The motors in a robot's forearm lie under a cast cover. Its front end stops just short of a flat, painted plate, and welding dust gets in through that gap. Please close it. Seen from the front, the cover's end is an arch: 110 mm wide at the rim, 30 mm high, narrowing over its outer 20 mm to a flat top 70 mm wide. Its wall is 3.5 mm thick. The gap to the plate is about 1.8 mm at the rim and 2.3 mm at the top. The cover is taken off for service by pulling it straight away from the arm, and the seal should then stay behind. There is no oil or pressure here, and the temperature is 0 to 45 °C. 3,000 arms a year, one seal each.

An uneven gap with no pressure calls for something soft. I use a strip of cellular rubber 3 mm thick. The gap squeezes it by about a quarter at the top and 40 % at the rim, so it touches everywhere without pushing the cover off its seat.

The strip follows the arch of the cover's end: 110 mm at the rim, the same slopes, and the 70 mm top. It is 5 mm wide, so the 3.5 mm wall lands on it with something to spare on the inside. The arch is one piece, so there are no joints at the corners for dust to find.

Self-adhesive sheet sticks to the flat plate and stays there when the cover comes off. At this volume a steel-rule die cuts the whole arch in one stroke.

CAD program (CadQuery, mm):

```python
"""Side cover foam.

It is drawn where it lies in the forearm: x runs forward along the arm, and the plate's face is at x = 450.
The arch stands on the rim at y = -70, its top is at y = -100, and its width runs along z, with the middle at z = 0.
"""

import cadquery as cq


def mirrored(half):
    """An outline that is symmetric about v = 0, from its upper half."""
    return half + [(u, -v, radius) for u, v, radius in half[::-1]]


FOREARM_FRONT = 450
FOREARM_RIM = -70
SIDE_COVER_ROWS = [(203, 36, 25), (232, 55, 30), (FOREARM_FRONT - 1.7, 55, 30)]  # x, half height, depth
SIDE_COVER_DRAFT, SIDE_COVER_CORE_DRAFT = 0.35, 0.8  # its flanks lean by so much: 2 degrees outside, and 4 inside, where the core runs on into the shut-off
SIDE_COVER_FOAM, FOAM_WIDTH = 3, 5  # squeezed to 2 between the cover's end and the wrist plate


def side_cover_section(half, depth, wall):
    top, draft = FOREARM_RIM - depth + wall, SIDE_COVER_CORE_DRAFT if wall else SIDE_COVER_DRAFT
    return [(top, half - 20 - 0.4 * wall, 10 - wall), (top + 20 - 0.6 * wall, half - wall - draft, 6 - wall)]


def side_foam_outline():
    _, half, depth = SIDE_COVER_ROWS[-1]
    return mirrored(
        side_cover_section(half, depth, 0)
        + [(FOREARM_RIM, half, 0), (FOREARM_RIM, half - FOAM_WIDTH, 0)]
        + side_cover_section(half, depth, FOAM_WIDTH)[::-1]
    )


corners = side_foam_outline()  # y, z, radius
foam = (
    cq.Workplane("YZ", origin=(FOREARM_FRONT - SIDE_COVER_FOAM, 0, 0))
    .polyline([(y, z) for y, z, _ in corners])
    .close()
    .extrude(SIDE_COVER_FOAM)
)
for y, z, radius in corners:
    if radius:
        middle = (FOREARM_FRONT - SIDE_COVER_FOAM / 2, y, z)
        foam = foam.edges(cq.selectors.NearestToPointSelector(middle)).fillet(radius)

result = foam
```
